Two vacuum capacitors lie side by side in an RF matching box, and each needs a support at the end away from its motor. That is 800 a year.

Take the capacitor's axis as x=0, y=0. The earthed base's inner face is at y=-46.

The capacitor weighs up to 1.1 kg and has four M4 threads in its end, at (±22, 0) and (0, ±22). A copper strap, 1.5 mm thick with a 56 mm disc, lies between it and the support. The screws at y=±22 clamp only this strap to the capacitor; their washers are 9 mm across and the heads stand 4.9 mm off the strap. The screws at x=±22 are for the support.

M5 screws come up through slots in the base at x=±27, 6 mm from the strap's outer face. The slots let the support follow a capacitor 1.5 mm long or short.

The strap reaches 3.1 kV peak to the base. Air in the bay may reach 60 C.

This support stands between 3.1 kV and an earthed base, so it has to be an insulator that also holds threads. I mill it from PEI, which stays stiff well above the bay's 60 C. It is a plain block, and 800 a year hardly repays a mould.

It is 72 mm wide, 78 mm high and 12 mm thick. The strap's disc ends 28 mm below the axis and the base is at 46 mm, which leaves 18 mm of plastic surface between them.

Two 10 mm holes at y=±22 clear the strap's screws and their 9 mm washers. The strap is therefore clamped metal to metal, and no plastic can creep and loosen the RF joint. The top edge leaves 5 mm over the upper hole. Two 4.5 mm holes at x=±22 take the support's own screws.

The foot has two M5 threads 13 mm deep, over two diameters, with 3.5 mm of plastic on each side. Half the capacitor's weight is only 1.1 × 9.81/2 = 5.4 N.

The model, in FreeCAD:

```python
"""End plate."""

import FreeCAD as App
import Part
from FreeCAD import Vector

Y, Z = Vector(0, 1, 0), Vector(0, 0, 1)
CLEAR = {2: 2.4, 3: 3.4, 4: 4.5, 5: 5.5, 6: 6.6}
PITCH = {2: 0.4, 3: 0.5, 4: 0.7, 5: 0.8, 6: 1, 8: 1.25}
TAP_DEPTH, MOUTH = {3: 9, 4: 10, 5: 13, 6: 14}, 0.5
SHEET = 2
END_SPAN = 54
AXIS_Y = 48
CAP_PCD = 44
END_PLATE = (72, 12)
PLATE_TOP = 32
HEAD_ROOM = 10
CORNER = 3


def holes(d, places, depth=SHEET):
    return [Part.makeCylinder(d / 2, depth, Vector(x, y, 0), Z) for x, y in places]


def tapped(size, places, way):
    """Blind threads with a chamfered mouth, drilled three pitches deeper."""
    depth = TAP_DEPTH[size]
    cutters = []
    for p in places:
        cutters += [
            Part.makeCone(size / 2 + MOUTH, size / 2, MOUTH, p, way),
            Part.makeCylinder(size / 2, depth, p, way),
            Part.makeCylinder((size - PITCH[size]) / 2, depth + 3 * PITCH[size], p, way),
        ]
    return cutters


def around(size):
    return -size / 2, size / 2


def pair(centre, span):
    return [(centre[0], centre[1] + s) for s in around(span)]


CAP_HOLD = [(s, 0) for s in around(CAP_PCD)]  # these screws hold a capacitor to its plate
CAP_LAP = pair((0, 0), CAP_PCD)  # these clamp the strap metal to metal, clear of the plastic
PLATE_FOOT = SHEET - AXIS_Y
size = END_PLATE
lap_hole = HEAD_ROOM
screw = 5
span = END_SPAN

wide, thick = size
plate = Part.makeBox(wide, PLATE_TOP - PLATE_FOOT, thick, Vector(-wide / 2, PLATE_FOOT, 0))
plate = plate.makeFillet(CORNER, [e for e in plate.Edges if e.BoundBox.ZLength > thick / 2])

cutters = holes(CLEAR[4], CAP_HOLD, thick)
cutters += holes(lap_hole, CAP_LAP, thick)
cutters += tapped(screw, [Vector(s, PLATE_FOOT, thick / 2) for s in around(span)], Y)
for cutter in cutters:
    plate = plate.cut(cutter)

result = plate.removeSplitter()
Part.show(result)
```
